A solenoid's rod swings a hinged wedge under a ball, and this link joins the two. Both ends are forks with a 2.7 mm gap and a fixed, hardened 2 mm pin; at rest the pins are 14 mm apart. In the wedge's fork the pin stands only 2.4 mm off the wedge's back. In the rod's fork the floor is about 3 mm behind the pin.

Over a 25 mm stroke the link leans up to 20° from the rod's line. The rod pushes with up to 190 N, and the moment of impact is harsher. Return force is just a light spring. Nobody will oil it, and carpet dust gets in. We need six a year.

Unoiled joints on hardened pins call for a bearing metal, so the link itself is phosphor bronze and needs no bushes. It is laser-cut from 2.5 mm sheet, which leaves 0.1 mm on each side in the forks. The holes are then reamed to 2.03 mm, as a laser edge would be too rough to turn on.

The ends are round with a 2 mm radius. That clears the wedge's back by 0.4 mm and leaves nearly 1 mm of metal round each hole.

At 20° the link carries 190 / cos 20° = 202 N. On a 2 × 2.5 mm pin area that is 40 MPa, and 20 MPa in the 4 × 2.5 mm shank. The impact load is higher and short; wear of the holes is what to look for in testing.

CAD program (FreeCAD, mm):

```python
"""Chip link."""

import FreeCAD as App
import Part
from FreeCAD import Vector

LINK_L = 14
LINK_W = 4
LINK_T = 2.5
LINK_PIN_D = 2
DOWN = Vector(0, 0, -1)


def reamed(at, along, d, length):
    return {"at": at, "along": along, "depth": length, "ream": d}


def drill(part, holes):
    """Takes the holes out of the part that is being built."""
    for h in holes:
        part = part.cut(Part.makeCylinder(h["ream"] / 2, h["depth"], h["at"], h["along"]))
    return part


LINK_HOLES = [reamed(Vector(x, 0, LINK_T), DOWN, LINK_PIN_D + 0.03, LINK_T) for x in (0, LINK_L)]


def link_outline():
    r = LINK_W / 2
    a = Vector(0, -r, 0)
    b = Vector(LINK_L, -r, 0)
    c = Vector(LINK_L, r, 0)
    d = Vector(0, r, 0)
    return Part.Face(Part.Wire([
        Part.LineSegment(a, b).toShape(),
        Part.Arc(b, Vector(LINK_L + r, 0, 0), c).toShape(),
        Part.LineSegment(c, d).toShape(),
        Part.Arc(d, Vector(-r, 0, 0), a).toShape(),
    ]))


p = link_outline().extrude(Vector(0, 0, LINK_T))
p = drill(p, LINK_HOLES)

result = p
Part.show(result)
```
